This upright wall closes one end of a shallow trough that draws lead oxide fumes away under a furnace's deck, at a slight suction. It stands on a flat sheet-steel floor against the ends of two side walls, which are 1.5 mm thick with their inner faces 271 mm apart; the deck's underside lies 24.5 mm above the floor and carries a foam strip, 10 mm wide and 5 mm thick, that has to seal on the wall's upper edge. On the centre line, 10.5 mm above the floor, an M12 proximity sensor passes square through the wall between two nuts, 17 mm across flats; the yearly need is 20.

A flat strip of 1.5 mm steel is enough, as it carries a sensor, a slight suction and the squeezed foam. It is laser-cut, needs no bend, and is welded to floor and side walls and powder coated with them.

It is 21 mm high, so its upper edge stops 3.5 mm below the deck and squeezes the 5 mm foam by 1.5 mm. That height also suits the sensor: a 17 mm nut measures 19.6 mm over its corners, so on an axis 10.5 mm up it turns with 0.7 mm to spare above the floor. A weld bead would fill that gap, so the wall's foot is welded in stitches that leave out 10 mm to either side of the axis; a thin line of sealant, laid after coating, closes the seam between all the stitches.

The strip is 283 mm long. The side walls measure 274 mm over their outer faces, so it stands out by 4.5 mm at each end, which gives the corner weld a land. The sensor's hole is 12.5 mm for a 12 mm thread.

The model, in CadQuery:

```python
"""Trough end, drawn lying flat: its height runs along y, its inner face lies on z = 0,
and the origin is the middle of the sensor's hole, 10.5 mm above the floor."""

import cadquery as cq

GUARD_T = 1.5
TROUGH_W = 271
TROUGH_H = 21
TROUGH_LAND = 6
SENSOR_HOLE = 12.5

wall = (
    cq.Workplane("XY")
    .rect(TROUGH_W + 2 * TROUGH_LAND, TROUGH_H)
    .circle(SENSOR_HOLE / 2)
    .extrude(GUARD_T)
)

result = wall
```
